This link turns a robot's upper arm about its level shoulder axis by 125° each way, and holds the bearing of a balance spring's crank. From that axis and the joint's output face (120 mm recess 3 mm deep, twelve M8 on a 136 mm circle and, on the same circle toward the arm, a 6 mm dowel), the shoulder's 216 mm rim stands 10 mm outward, and inward of it the shoulder fills a radius of 124 mm and stands on a 228 mm column; the crank's bearing, 115 mm outside, lies 3 to 16 mm outward, and the arm tube's 126 mm socket, 48 mm deep with sixteen radial M8 screws, opens 172 mm from the axis, centred 1 mm inward of the face. The arm bends the link with up to 1,550 N m, the spring presses a plate on the link's end (four M5 on a 113 mm circle) with 13.9 kN, cables pass through, the 1.6 mm lead of the joint's strain gauges comes out of the recess opposite the dowel, splashes must stay out, fitters must reach the crank from outside, and 200 are needed a year.

A hollow elbow with cables and a crank inside is a job for a cored sand casting in A356, with only the seats milled. The walls are 7 mm, and 6 mm where the shoulder's swing cuts into the neck.

A spigot of 125.95 mm enters the arm tube. Its 100 mm bore lets spring gear and cables through and leaves a 13 mm wall: 1,550,000 / 118,000 = 13 MPa in bending in that wall, clear of the screw holes. Its end face takes the spring's plate.

The neck's wall stands outside the spigot's, 11 mm from centre to centre, and a ring at the spigot's root joins them. The arm pulls there with 1,550,000 / (π x 63²) = 124 N per millimetre of girth, and a plain 6 mm ring, taken alone, would bend with 124 x 11 / (6² / 6) = 230 MPa, where A356-T6 yields at about 165 MPa. So the core leaves a 10 mm bevel at 45° in the corner inside, between ring and neck. The ring is 15 mm thick at the spigot's outside, and the same sum gives 36 MPa, or 44 MPa at the two places where the shoulder's swing leaves 13.7 mm.

The crank's bearing sits in the joint flange, against a 3.5 mm lip. The spring's force presses on it with 13,900 / (115 x 13) = 9.3 MPa. Round the joint's screws the flange would be thin, so a cone, 204 mm narrowing to 151 mm, backs it inside the shoulder's rim.

The neck is cut back wherever the shoulder passes in the full swing. A 154 mm opening on the outside gives access to screws and crank, and also supports the core. An O-ring cap closes it.

The part in CadQuery (millimetres):

```python
"""Arm root. y is the shoulder axis (J2): the joint's output face lies at y = -106, and outward is toward -y. x runs along the arm."""

import math
import cadquery as cq

J2_RANGE = 125
J2_FACE = -106
SEAM = 1  # the gap between two links that turn
PILOT_PLAY, REGISTER_PLAY = 0.05, 0.15  # the second is for the wide, milled seats of the links
LEAD_IN = 0.5
WALL = 6
BASE_D = 228
BALL_X = 10  # centre of the shoulder's ball top
SHOULDER_SEAM = -116
ROOT_BARREL = ((108, SHOULDER_SEAM - SEAM), (111, -140), (106, -168), (90, -190))  # radius, y
ROOT_NECK = ((20, -180, -30, 96), (60, -182, -22, 92), (100, -182, -21, 85), (140, -179, -27, 77), (172, -175, -35, 70))  # x, y0, y1, half width
ROOT_CREASE = (127, 4, 1)  # x, half width and depth of the line round the neck
HOOD_R = 108 + 3
ROOT_FLANGE, ROOT_GRIP, ROOT_HAUNCH_D = -125.5, 9.5, 204
ROOT_SPIGOT = dict(x=172, y=-105, d=126, play=PILOT_PLAY, bore=100, length=48, m=8, screw=20, head=69.2, row=22, count=16)
ROOT_RING = 15  # thickness of the ring between neck and spigot, at the spigot's outside
ROOT_CAP = dict(bore=154, pcd=165, m=4, count=4)
CAP_LEDGE, CAP_THREAD = 14, 7  # the casting's rim behind a cap, deep enough for blind threads
RECESS = 3
GAUGE_WAY = (5, 4)
S45 = dict(sensor_d=151, dowel=6, link_bore=108, out_pcd=136, out_m=8, out_n=12, bearing_bore=120)
SPRING_Y = -135
CRANK_SHOULDER = 3
CRANK_RACE = (90, 115, 13)
PIN_SLEEVE = 20
SEAT_PCD = 113
CRANK_Y = SPRING_Y + PIN_SLEEVE / 2
RACE_FLOOR = CRANK_Y + CRANK_SHOULDER - J2_FACE
PITCH = {4: 0.7, 5: 0.8}
CLEARANCE = {8: 9}
J2_AT = cq.Plane((0, J2_FACE, 0), (1, 0, 0), (0, 1, 0))
CAP_AT = cq.Plane((0, ROOT_BARREL[-1][1], 0), (1, 0, 0), (0, -1, 0))
SPIGOT_AT = cq.Plane((ROOT_SPIGOT["x"], ROOT_SPIGOT["y"], 0), (0, 1, 0), (1, 0, 0))  # z from the shoulder to the tip, x along the link's y


def bolt_circle(at, pcd, count, z=0):
    """Places on a circle, half a pitch off the x axis. z points out of the work."""
    return cq.Workplane(at).workplane(offset=z).polarArray(pcd / 2, 180 / count, 360, count)


def drill(places, d, depth):
    return places.circle(d / 2).extrude(-depth)


def tapped_depth(m, engaged):
    return math.ceil(engaged + 2 * PITCH[m])


def tap(body, places, m, engaged):
    """Blind threads: tapped two pitches past the screw's tip, and drilled three more."""
    depth = tapped_depth(m, engaged)
    return body.cut(drill(places, m, depth)).cut(drill(places, m - PITCH[m], depth + 3 * PITCH[m]))


def rod(at, d, start, end):
    """A cylinder along z of a frame."""
    return cq.Workplane(at).workplane(offset=start).circle(d / 2).extrude(end - start)


def cone(at, r0, r1, start, height):
    """A cone along z of a frame."""
    solid = cq.Solid.makeCone(r0, r1, height, cq.Vector(0, 0, start))
    return cq.Workplane(obj=solid.moved(cq.Location(at)))


def mouth(at, d, z=0):
    """The lead-in of a bore that opens at z, where the frame's z points out of the work."""
    return cone(at, d / 2 - LEAD_IN, d / 2 + LEAD_IN, z - 2 * LEAD_IN, 2 * LEAD_IN)


def largest(body):
    return cq.Workplane(obj=max(body.solids().vals(), key=lambda s: s.Volume()))


def duct(rows, wall=0):
    """A smooth solid through upright ovals, each (x, y0, y1, half width). With a wall: the room inside."""
    ovals = []
    for x, y0, y1, half in rows:
        across = (y1 - y0) / 2 - wall
        points = [
            cq.Vector(x, (y0 + y1) / 2 - across * math.cos(k * math.pi / 8), (half - wall) * math.sin(k * math.pi / 8))
            for k in range(16)
        ]
        ovals.append(cq.Wire.assembleEdges([cq.Edge.makeSpline(points, periodic=True, parameters=list(range(17)))]))
    return cq.Workplane(obj=cq.Solid.makeLoft(ovals))


def crease(body, x, half, depth):
    """Cuts a shallow V round a duct."""
    section = cq.Face.makePlane(1000, 1000, cq.Vector(x, 0, 0), cq.Vector(1, 0, 0)).intersect(body.val())
    box = section.BoundingBox()

    def row(at, grow):
        return at, box.ymin - grow, box.ymax + grow, box.zmax + grow

    for end in (x - half, x + half):
        cutter = rod("YZ", 1000, min(x, end), max(x, end)).cut(duct((row(x, -depth), row(end, 2 * depth))))
        body = body.cut(cutter)
    return body


def barrel(outline, wall=0):
    """A smooth solid about y through (radius, y)."""
    points = [(wall - r, y) for r, y in outline]
    return (
        cq.Workplane("XY")
        .spline(points)
        .lineTo(0, points[-1][1])
        .lineTo(0, points[0][1])
        .close()
        .revolve(360, (0, 0, 0), (0, 1, 0))
    )


def behind(body, at, z=0):
    """What lies behind a face: under height z of the frame."""
    return largest(body.cut(rod(at, 3000, z, z + 1500)))


def shoulder_sweep(grow=0):
    """What the shoulder and base take up, seen from the upper arm, as J2 runs through its range."""
    r, face = BASE_D / 2 + 2.5 + grow, ROOT_FLANGE if grow else ROOT_BARREL[0][1]
    rim = HOOD_R + grow
    sweep = (
        cq.Workplane("XY")
        .moveTo(-rim, -64)
        .lineTo(-rim, face)
        .lineTo(0, face)
        .lineTo(0, 0)
        .lineTo(-r - BALL_X, 0)
        .radiusArc((-rim, -64), -r)
        .close()
        .revolve(360, (0, 0, 0), (0, 1, 0))
    )
    for side in (1, -1):
        sweep = sweep.union(rod("XY", 2 * r, 0, 300).rotate((0, 0, 0), (0, 1, 0), 90 + side * (178 - J2_RANGE)))
    return sweep


def root_skin():
    neck = crease(duct(ROOT_NECK), *ROOT_CREASE).cut(shoulder_sweep())
    return barrel(ROOT_BARREL).union(largest(neck))


def root_bevel():
    """What the room leaves solid, at 45 degrees, in the corner between ring and neck. It runs out into the neck's wall."""
    r = ROOT_SPIGOT["d"] / 2
    return rod(SPIGOT_AT, 2 * r + 20, -ROOT_RING - 9, 0).cut(cone(SPIGOT_AT, r + 12, r - 18, -ROOT_RING - 12, 30))


def root_room():
    hub = behind(behind(barrel(ROOT_BARREL, WALL + 1), J2_AT, ROOT_FLANGE - J2_FACE), CAP_AT, -CAP_LEDGE)
    neck = behind(duct(ROOT_NECK, WALL + 1).cut(shoulder_sweep(WALL)), SPIGOT_AT, -WALL)
    return hub.union(neck).cut(root_bevel())


def pilot():
    """The spigot that centres a link on a joint's torque sensor."""
    return rod(J2_AT, S45["bearing_bore"] - REGISTER_PLAY, -1, RECESS - 0.5).edges(">Y").chamfer(LEAD_IN)


def spigot(p):
    return rod(SPIGOT_AT, p["d"] - p["play"], -1, p["length"]).edges(">X").chamfer(LEAD_IN)


def cross_screws(p):
    hole = cq.Workplane("YZ").circle(p["m"] / 2).extrude(-p["screw"] - 2)
    return (
        cq.Workplane(SPIGOT_AT)
        .workplane(offset=p["row"])
        .polarArray(p["head"], 0, 360, p["count"])
        .eachpoint(hole.val(), True)
    )


def cap_seat(body, cap):
    body = body.cut(rod(CAP_AT, cap["bore"], -CAP_LEDGE - 1, 1)).cut(mouth(CAP_AT, cap["bore"]))
    return tap(body, bolt_circle(CAP_AT, cap["pcd"], cap["count"]), cap["m"], CAP_THREAD)


GAUGE_GROOVE = (-CRANK_RACE[1] / 2, -S45["out_pcd"] / 2)  # opposite the dowel, where the bearing carries nothing


def root_boss():  # a cone inside the shoulder's rim, which carries the flange round the counterbores
    height = J2_FACE - ROOT_BARREL[0][1]
    return cone(J2_AT, ROOT_HAUNCH_D / 2, S45["sensor_d"] / 2, -height, height)


p = ROOT_SPIGOT
root = root_skin().union(pilot()).union(root_boss()).union(spigot(p))
root = (
    root.cut(root_room())
    .cut(rod(SPIGOT_AT, p["bore"], -WALL - 1, p["length"]))
    .cut(rod(J2_AT, S45["link_bore"], ROOT_FLANGE - J2_FACE - 1, RECESS))
)
# seat of the crank's bearing
root = root.cut(rod(J2_AT, CRANK_RACE[1], RACE_FLOOR, RECESS)).cut(mouth(J2_AT, CRANK_RACE[1], RECESS - 0.5))
root = cap_seat(root, ROOT_CAP)
root = root.cut(drill(bolt_circle(J2_AT, S45["out_pcd"], S45["out_n"]), CLEARANCE[S45["out_m"]], ROOT_GRIP))
root = root.cut(drill(bolt_circle(J2_AT, S45["out_pcd"], S45["out_n"], -ROOT_GRIP), 14, 11))
root = root.cut(drill(cq.Workplane(J2_AT).pushPoints([(S45["out_pcd"] / 2, 0)]), S45["dowel"], 21))
# the gauges' lead goes round the crank's bearing
groove = (
    cq.Workplane(J2_AT)
    .workplane(offset=RECESS)
    .pushPoints([(sum(GAUGE_GROOVE) / 2, 0)])
    .slot2D(GAUGE_GROOVE[0] - GAUGE_GROOVE[1] + GAUGE_WAY[0], GAUGE_WAY[0])
    .extrude(-RECESS - GAUGE_WAY[1])
)
root = root.cut(groove)
root = root.cut(drill(cq.Workplane(J2_AT).pushPoints([(GAUGE_GROOVE[1], 0)]), GAUGE_WAY[0], 21))
root = root.cut(cross_screws(p))
root = tap(root, bolt_circle(SPIGOT_AT, SEAT_PCD, 4, p["length"]), 5, 10)

result = root
```
